A racing quadcopter carries its battery on the roof, under a strap. In a crash the pack must not shoot forwards or sideways. Datum: x right, y to the nose, z up from the roof's upper face.

- Pack: 34 mm wide, from y = -52 to 37 and z = 2 to 22, edges rounded 1.5 mm. It is lifted out upwards by hand.
- Load: 12.3 N forwards or sideways.
- Supports: four spacers, 4.5 mm in diameter and 4.5 mm high, for M2 screws at (±21.3, 44.3) and (±21.3, -23).
- The strap is 16 mm wide and 0.8 mm thick, centred at y = -1, and runs down both flanks of the pack into the roof.
- An antenna with a 7.5 mm hexagon stands at (0, 53), on a jack with an 8 mm nut. It must be reachable from the front.
- The roof is 50 mm wide.
- Used outdoors; 3,000 a year.

The pack needs stops on three sides and must still lift straight out, so the frame is a flat fork open to the rear. It is routed from 1.5 mm phenolic laminate. On its spacers it lies 4.5 to 6 mm above the roof, where it meets the pack's flat flanks above their rounded lower edges.

The prongs are 7.2 mm wide and 34.6 mm apart, which leaves 0.3 mm each side of the pack. They narrow to 6.2 mm beside the strap, in a recess 18.5 mm long.

A 15 mm bay, open to the front, clears the antenna. Between bay and pack the bridge is 5.7 mm deep. Taking 12.3 N at the middle of the 42.6 mm between screws, it sees 131 N mm over 8.1 mm³, or 16 MPa, which the laminate carries easily. Sideways, a prong sees about 20 MPa beside the recess. Two 2.5 mm eyes sit in the front corners.

CAD program (CadQuery, mm):

```python
"""Pack frame. A fork that cradles the pack from the front and both sides, with a bay for the antenna and room for the strap. z = 0 on its underside, 4.5 mm above the roof."""

import cadquery as cq

PLATE_T = 1.5
M2_CLEAR = 2.4
PACK_W = 34
PACK_FRONT = 37
STRAP_Y = -1
STRAP_T = 0.8
STRAP_SLOT_L = 18.5
FRAME_HALF_W, FRAME_FRONT, FRAME_REAR, FRAME_BAY_Y, FRAME_BAY_W = 24.5, 56, -27, 43, 15
FRAME_SCREWS = [(s * 21.3, y) for y in (44.3, -23) for s in (-1, 1)]
FRAME_EYE, FRAME_EYE_D = (20.5, 51.5), 2.5


def both_sides(half):
    """The points of a right half, then their mirror images."""
    return [*half, *((-x, y) for x, y in reversed(half) if x)]


inside, stop = PACK_W / 2 + 0.3, PACK_FRONT + 0.3
bay = (
    cq.Workplane("XY")
    .center(0, FRAME_BAY_Y + FRAME_BAY_W)
    .slot2D(2 * FRAME_BAY_W, FRAME_BAY_W, 90)
    .extrude(PLATE_T)
)
strap = (
    cq.Workplane("XY")
    .center(0, STRAP_Y)
    .rect(PACK_W + 2 * STRAP_T + 1, STRAP_SLOT_L)
    .extrude(PLATE_T)
    .edges("|Z")
    .fillet(1)
)
frame = (
    cq.Workplane("XY")
    .polyline(both_sides([(FRAME_BAY_W / 2, FRAME_FRONT), (FRAME_HALF_W, FRAME_FRONT), (FRAME_HALF_W, FRAME_REAR), (inside, FRAME_REAR), (inside, stop)]))
    .close()
    .extrude(PLATE_T)
    .cut(bay)
    .edges("|Z")
    .filter(lambda e: not FRAME_BAY_Y - 1 < e.Center().y < FRAME_FRONT - 1)
    .fillet(1)
    .cut(strap)
)
frame = (
    frame.faces(">Z")
    .workplane(origin=(0, 0, 0))
    .pushPoints(FRAME_SCREWS)
    .hole(M2_CLEAR)
    .pushPoints(both_sides([FRAME_EYE]))
    .hole(FRAME_EYE_D)
)

result = frame
```
